- Joins a walking robot's shank to its rubber foot, and measures the load between them. Six a year.
- Datum: lower end of the shank, z upward along it.
- Shank: two bars, 17 mm wide with a 6 mm gap, ending at z = 0. M3 screws cross them at z = 10 and 22; a 6 mm spacer crosses at z = 34.
- Foot: a rubber tip with an M6 stud 8 mm long, seated at z = −58 and touching the floor at −73.
- Cover tube: 17 mm bore for its top 8 mm, 16 mm below, held by an M2 set screw at z = −4. It must not carry load.
- Two foil gauges, 5 × 6 mm, and a 6 × 3 mm solder terminal are bonded on. A 1.2 mm lead leaves at z = −13.
- Loads: the floor pushes straight up with 75 N, while the shank leans up to 50° from plumb. That is up to 75 N along the axis, to be measured, and up to 57 N sideways, to be ignored. Traction adds 14 N sideways, also to be ignored.

The gauges need a thin place that strains evenly, and the rest should be stiff. I turn the element from 7075-T6, which is springy and strong, and mill a ring into it: 6 mm thick, 13 mm wide, with an 11 mm bore. Two side walls 1 mm thick at their middle remain, with flat outer faces for the gauges. A side load strains the two walls oppositely and cancels in the bridge. I expect 0.027% at 75 N, to be tested.

Slots above and below leave necks 4 mm wide. At the upper neck, the leaning shank's 57 N acts through the centre of the tip's dome (z = −63), 37.5 mm away, which gives 134 MPa. The 14 N of traction acts at most 47.5 mm away and adds at most 42 MPa, 176 MPa in all. The 1.7 mm left between slot and bore is bent harder, to some 280 MPa by a rough sum. 7075-T6 yields at about 500 MPa, so both hold.

The top is a 6 mm tang, 28 mm long, between the bars, whose ends stand on the shoulder. Below it a 16.98 mm seat locates the cover, with a groove for its set screw. Everything further down is at most 15 mm across and stays free of the tube. A flattened waist gives room for the terminal and lead. The M6 thread is 10 mm deep.

The model, in FreeCAD:

```python
"""Foot element. A ring load cell between two necks. A side load strains its two walls oppositely, and cancels in the bridge."""

import FreeCAD as App
import Part
from FreeCAD import Vector

SHANK = 237
LOCATE = 0.02  # clearance of a spigot that locates
EDGE = 0.3
PITCH = {2: 0.4, 3: 0.5, 4: 0.7, 5: 0.8, 6: 1}
CLEAR = {2: 2.4, 3: 3.4, 4: 4.5}
SHANK_GAP = 6
SHANK_SCREWS = (140, 152, 164)
FOOT_LENGTH = 63
TIP_RISE, TIP_THREAD, TIP_STUD = 5, 6, 8
TANG_D, TANG_LENGTH, FOOT_SEAT, FOOT_SEAT_LENGTH = 16.5, 28, 17, 8
SEAT_GROOVE = (16, 2.2)
CELL_D, CELL_T, CELL_Z, CELL_RING, CELL_BORE, CELL_NOTCH, CELL_NECK = 15, 6, -33.5, 13, 11, 3, 4  # 75 N strains the ring's walls by 0.027%: 0.28 mV/V
WAIST_D = 9
WAIST_Z = (-19, -12)


def bore(d, z0, z1):
    return Part.makeCylinder(d / 2, abs(z1 - z0), Vector(0, 0, min(z0, z1)))


def tap_drill(d):
    return round(d - PITCH[d], 2)


def tapped(d, z, way, depth):
    """A blind thread that opens at z, toward way; the drill goes three pitches deeper."""
    return [bore(d, z, z - way * depth), bore(tap_drill(d), z, z - way * (depth + 3 * PITCH[d]))]


def cross_hole(d, z, start=-50, end=50):
    return Part.makeCylinder(d / 2, end - start, Vector(start, 0, z), Vector(1, 0, 0))


def flats(across, z0, z1, angle=0):
    box = Part.makeBox(20, 20, z1 - z0, Vector(across / 2, -10, z0))
    return [box.rotated(Vector(0, 0, 0), Vector(0, 0, 1), angle + turn) for turn in (0, 180)]


def notch(side, z):
    """A round-ended slot along x that leaves half the neck on its side of the axis."""
    r = CELL_NOTCH / 2
    y = side * (CELL_NECK / 2 + r)
    top, bottom = Vector(-CELL_D, y, z + r), Vector(-CELL_D, y, z - r)
    end = Part.Arc(top, Vector(-CELL_D, side * CELL_NECK / 2, z), bottom).toShape()
    sides = Part.makePolygon([bottom, Vector(-CELL_D, side * CELL_D, z - r), Vector(-CELL_D, side * CELL_D, z + r), top])
    return Part.Face(Part.Wire([end] + sides.Edges)).extrude(Vector(2 * CELL_D, 0, 0))


TIP_Z = TIP_RISE - FOOT_LENGTH
CELL_ENDS = (CELL_Z - CELL_RING / 2 - CELL_NOTCH, CELL_Z + CELL_RING / 2 + CELL_NOTCH)
TANG_HOLES = [SHANK - FOOT_LENGTH - x for x in SHANK_SCREWS[1:]]

seat_d, groove_z = FOOT_SEAT - LOCATE, -FOOT_SEAT_LENGTH / 2
profile = [  # (radius, z), from the tip up
    (0, TIP_Z),
    (CELL_D / 2 - EDGE, TIP_Z),
    (CELL_D / 2, TIP_Z + EDGE),
    (CELL_D / 2, CELL_ENDS[1]),
    (WAIST_D / 2, WAIST_Z[0]),
    (WAIST_D / 2, WAIST_Z[1]),
    (CELL_D / 2, -FOOT_SEAT_LENGTH),
    (seat_d / 2 - EDGE, -FOOT_SEAT_LENGTH),
    (seat_d / 2, -FOOT_SEAT_LENGTH + EDGE),
    (seat_d / 2, groove_z - SEAT_GROOVE[1] / 2),
    (SEAT_GROOVE[0] / 2, groove_z - SEAT_GROOVE[1] / 2),
    (SEAT_GROOVE[0] / 2, groove_z + SEAT_GROOVE[1] / 2),
    (seat_d / 2, groove_z + SEAT_GROOVE[1] / 2),
    (seat_d / 2, 0),
    (TANG_D / 2, 0),
    (TANG_D / 2, TANG_LENGTH - EDGE),
    (TANG_D / 2 - EDGE, TANG_LENGTH),
    (0, TANG_LENGTH),
]
points = [Vector(r, 0, z) for r, z in profile]
part = Part.Face(Part.makePolygon(points + points[:1])).revolve(Vector(0, 0, 0), Vector(0, 0, 1), 360)

cuts = tapped(TIP_THREAD, TIP_Z, -1, TIP_STUD + 2)
cuts += flats(SHANK_GAP, 0, TANG_LENGTH)
cuts += flats(CELL_T, CELL_ENDS[0], WAIST_Z[1])
cuts += flats(CELL_RING, *CELL_ENDS, 90)
cuts.append(cross_hole(CELL_BORE, CELL_Z))
for side in (-1, 1):
    for way in (-1, 1):
        cuts.append(notch(side, CELL_Z + way * (CELL_RING + CELL_NOTCH) / 2))
for z in TANG_HOLES:
    cuts.append(cross_hole(CLEAR[3], z))
for tool in cuts:
    part = part.cut(tool)

result = part.removeSplitter()
Part.show(result)
```
